A motor lies lengthwise in an extending arm, and a 10 mm thick bar slides over it on every stroke. The motor's 4.5 mm lead leaves the side of the encoder at the far end and must return past that moving bar unharmed.

Distances run back from the motor's mounting face. The can is 30 mm in diameter up to 70 mm, and the encoder 26 mm in diameter from there to 80. A fixed bar spans 17 to 25 mm and has a 9 mm hole for the lead, 17.5 mm from the motor's axis. The moving bar has a 32 mm hole round the motor and a 12 mm hole in line with the lead. It travels between the fixed bar and well past the motor's end.

There is no load beyond the lead's own stiffness. Indoor and dry outdoor use, two a year.

The lead needs a smooth tunnel through the moving bar's smaller hole, so this is a cap over the encoder with a duct along the can. At two a year, printing makes the odd shape in one piece. PETG is tough enough for a lead that is only guided.

The cap is 30 mm in diameter, the same as the can, and leaves 1 mm all round in the moving bar. Its end is 2 mm thick. The 8.6 mm duct leaves 1.7 mm in the 12 mm hole and runs right through the fixed bar's 9 mm hole, so the lead is never exposed to the moving bar.

The duct's 5.4 mm channel is open towards the motor, and the can closes it. The lead can therefore be laid in from the side. The guard is 65 mm long, prints standing on its closed end, and is glued to the motor.

CAD program (build123d, mm):

```python
"""Lead guard. A cap on the extension motor's encoder, and a duct that carries the lead through the moving bar into the fixed bar.

z = 0 is the outside of the closed end, 82 mm back from the motor's mounting face; z runs towards that face.
"""

from build123d import *

ARM_T = 8
CROSS_U = 27
ROOT_U = 48
EXT_MOTOR_D = 30
EXT_MOTOR_L = 80
EXT_SUNK = 4
EXT_ENCODER_D, EXT_ENCODER_L = 26, 10
DUCT_AT, DUCT_D, DUCT_BORE, GUARD_END, GUARD_PLAY = 17.5, 8.6, 5.4, 2, 0.3  # the motor's lead runs back along its can in a duct
BELOW = (Align.CENTER, Align.CENTER, Align.MAX)
ABOVE = (Align.CENTER, Align.CENTER, Align.MIN)


def bore(d, depth):
    """A flat-bottomed hole down from each current location."""
    Cylinder(d / 2, depth, align=BELOW, mode=Mode.SUBTRACT)


def on_face(z, points):
    return Locations(*[(x, y, z) for x, y in points])


EXT_U = CROSS_U + ARM_T - EXT_SUNK
GUARD_U = EXT_U + EXT_MOTOR_L + GUARD_END

length, cap = GUARD_U - ROOT_U, GUARD_END + EXT_ENCODER_L - 0.5
with BuildPart() as guard:
    with Locations((DUCT_AT, 0)):
        Cylinder(DUCT_D / 2, length, align=ABOVE)
    with on_face(length, [(0, 0)]):
        bore(EXT_MOTOR_D + GUARD_PLAY, length - cap)
    Cylinder(EXT_MOTOR_D / 2, cap, align=ABOVE)
    chamfer(guard.edges().group_by(Axis.Z)[0], 0.8)
    with BuildSketch(Plane.XY.offset(GUARD_END)):
        Circle((EXT_ENCODER_D + GUARD_PLAY) / 2)
        with Locations((DUCT_AT / 2, 0)):
            SlotCenterToCenter(DUCT_AT, DUCT_BORE)
    extrude(amount=length, mode=Mode.SUBTRACT)

result = guard.part
```
